- Hinge pin at the foot of a scissor jack; one lower arm swings on it from 6° to 79°.
- The foot's two walls are 2.5 mm thick, with outer faces 32 mm either side of the middle. One hole is 10.1 mm, the other 8.6 mm.
- The arm has a 10.2 mm bore at each side, 6.5 mm long, starting 29.2 mm from the middle and running inward. It must stay free to turn.
- Load: 10.4 kN across the pin, half at each side; 1.5 times that in overload.
- With the jack closed, two 4 mm saddle walls rest on the pin, 17.7 to 21.7 mm from the middle.
- It must never come out, and nobody will service it.
- 400,000 a year.

A pin that is never removed can be a rivet, cold headed from soft C10C wire so that its tail spreads without cracking.

The two hole sizes allow a shoulder. The 10 mm shank passes through the larger hole and stops against the inside of the far wall, 61.5 mm from the head. Only the 8.5 mm tail goes through that wall, where it is set into a second head. Riveting therefore clamps the wall against the shoulder and cannot squeeze the arm. Both heads are 12.5 mm across and 3 mm high.

The load acts 4.8 mm from the middle of the foot's wall if it spreads evenly along the bore: 5.2 kN × 4.8 mm / 98 mm³ = 255 MPa in bending. Shear in the tail is 5.2 kN / 57 mm² = 92 MPa. Soft C10C yields at some 200 to 250 MPa, so the pin's surface can already yield at the full load. A round pin folds only when bending, reckoned this way, reaches 1.7 times the yield point, here 340 to 425 MPa, so it still carries that load. In overload bending comes to about 380 MPa, at which a pin of the softer wire would fold, so wire ordered merely as soft C10C misses that need. It must be lightly drawn after annealing, to a yield point of at least 300 MPa: the surface then holds at the full load, the pin folds only at 510 MPa, and the tail can still be spread cold. The overload is still to be tested, on pins of this wire.

The part in OpenSCAD (millimetres):

```openscad
// Base pin.

$fn = 96;

SHEET = 2.5;
WAIST_Y = 32;
PIN_D = 10;
TAIL_D = 8.5;
HEAD_D = 12.5;
HEAD_H = 3;
HEAD_R = 1;
half_width = WAIST_Y;
wall = SHEET;

// Quarter circle of radius r about c, counter-clockwise from angle start
function quarter(c, r, start, n = $fn / 4) =
    [for (i = [0:n]) c + r * [cos(start + 90 * i / n), sin(start + 90 * i / n)]];

module pin() {
    end_z = half_width + HEAD_H;
    round_x = HEAD_D / 2 - HEAD_R;
    round_z = end_z - HEAD_R;

    rotate_extrude()
        polygon(concat(
            [[0, -end_z]],
            quarter([round_x, -round_z], HEAD_R, -90),
            [
                [HEAD_D / 2, -half_width],
                [TAIL_D / 2, -half_width],
                [TAIL_D / 2, -half_width + wall],
                [PIN_D / 2, -half_width + wall],
                [PIN_D / 2, half_width],
                [HEAD_D / 2, half_width]
            ],
            quarter([round_x, round_z], HEAD_R, 0),
            [[0, end_z]]
        ));
}

pin();
```
